A vertical lead screw hangs from two ball bearings at the top of a small lift, and something must keep them in their seat. Dimensions start at the screw's axis, with z = 0 on the housing's top face.

- Bearings: two of 6 x 15 x 5, stacked in a seat 10.2 deep that opens at z = 0.
- In normal running the load hangs downward and keeps them seated. If the nut runs onto its lower stop, the screw pushes both bearings up with as much as 120 N.
- A spacer 8.5 across turns with the screw. A lock nut, 11.4 across its corners, turns above z = 1.8.
- The housing has M3 threads at x = ±12.5. Its face reaches x = ±37, and y from -21 to 16.
- The air is damp and salty.
- Yearly need: 300.

This is a flat job: laser-cut stainless 304, 1.52 thick, 34 x 22 with corners of 3. It needs no coating in damp air.

The middle hole is 13. That covers the outer ring by 1 all round, and leaves 0.8 round the lock nut's corners, so nothing that turns can rub. The seat is 0.2 deeper than the bearings, so the plate does not clamp them; it only catches them.

The weakest section runs across the hole, where 22 - 13 = 9 of width is left. Each side takes 60 N about 8 from its screw: 480 N mm over 9 x 1.52² / 6 = 3.5 mm³ gives about 140 N/mm², under the steel's yield of about 205.

Two 3.4 holes take M3 button screws.

CAD program (FreeCAD, mm):

```python
"""Bearing retainer."""

import FreeCAD as App
import Part
from FreeCAD import Vector

SHEET = 1.52                                        # 16 gauge
CLEAR = {3: 3.4, 4: 4.5, 5: 5.5}                    # clearance holes
RETAINER_SCREWS = [(s * 12.5, 0) for s in (-1, 1)]


def panel(x0, x1, y0, y1, r=0):
    """A plate by its limits, with corners of radius r."""
    plate = Part.makeBox(x1 - x0, y1 - y0, SHEET, Vector(x0, y0, 0))
    if r:
        corners = [e for e in plate.Edges
                   if e.BoundBox.ZLength > SHEET / 2]
        plate = plate.makeFillet(r, corners)
    return plate


def pierced(plate, *holes):
    """A plate with round holes, given as (diameter, places)."""
    for d, places in holes:
        for x, y in places:
            plate = plate.cut(Part.makeCylinder(d / 2, SHEET + 2, Vector(x, y, -1)))
    return plate


result = pierced(panel(-17, 17, -11, 11, 3), (13, [(0, 0)]), (CLEAR[3], RETAINER_SCREWS))
Part.show(result)
```
